Nine electrical modules, 8.4 kg in all, need a carrier inside the cabinet of a travelling gantry, 20 a year. From the carrier's centre, the cabinet's M8 stand-offs lie at (±325, ±160) mm, and the door opening reaches 424 mm to each side and 184 mm up. Each module takes two M4 x 8 screws through 3 mm ears, at x = -240 (y ±137), -118 (137, -77), -40 (142, 38), 25 and 80 (137, 43), 140 (147, 33), 210 (149.5, 10.5), 15 (-13, -127) and 220 (-68, -132). The cabinet is closed to IP54 and shakes a little as it travels. The modules should be wired on the bench.

A removable flat plate lets us mount and wire everything on the bench and then pass it through the door opening. I make it 690 x 360 mm: that leaves 20 mm of edge beyond the stand-off holes and 4 mm under the top of the opening.

The M4 screws reach 5 mm past the module ears. I thread them straight into the plate, which saves 18 loose nuts behind it. At 4 mm thickness a thread has nearly six turns, enough for modules of a few kilograms on a moving carriage.

Galvanised DX51D needs no paint inside a closed cabinet. The laser cuts the outline, with 6 mm corners; the screw holes are drilled, and the edges are brushed so that they do not cut cables or hands.

CAD program (CadQuery, mm):

```python
"""Panel."""

import cadquery as cq

CLEAR = {4: 4.5, 5: 5.5, 6: 6.6, 8: 9, 10: 11, 12: 13.5, 14: 15.5, 16: 17.5, 20: 22}
EDGE_BREAK = 0.3  # brushed onto sawn ends, onto plates that are too large to tumble
PANEL = (690, 360, 4)
PANEL_SCREWS = (650, 320)
MODULES = {  # width, height, depth, place on the panel
    "Lift inverter": (140, 260, 190, (-240, 0)),
    "Travel inverter": (75, 200, 160, (-118, 30)),
    "Breaker": (54, 90, 70, (-40, 90)),
    "Contactor": (45, 80, 90, (25, 90), (80, 90)),
    "Safety relay": (45, 100, 115, (140, 90)),
    "Power supply": (60, 125, 115, (210, 80)),
    "Controller": (160, 100, 75, (15, -70)),
    "Terminal strip": (210, 50, 65, (220, -100)),
}


def module_screws(name):
    """Where the screws of these modules stand on the panel."""
    _, height, _, *places = MODULES[name]
    return [(u, v + s * (height / 2 + 7)) for u, v in places for s in (-1, 1)]


plate = (
    cq.Workplane("XY")
    .box(*PANEL)
    .edges("|Z")
    .fillet(6)
    .faces("<Z or >Z")
    .edges()
    .chamfer(EDGE_BREAK)
    .faces(">Z")
    .workplane(origin=(0, 0, 0))
    .rect(*PANEL_SCREWS, forConstruction=True)
    .vertices()
    .hole(CLEAR[8])
    .faces(">Z")
    .workplane(origin=(0, 0, 0))
    .pushPoints([p for name in MODULES for p in module_screws(name)])
    .hole(4)
)

result = plate
```
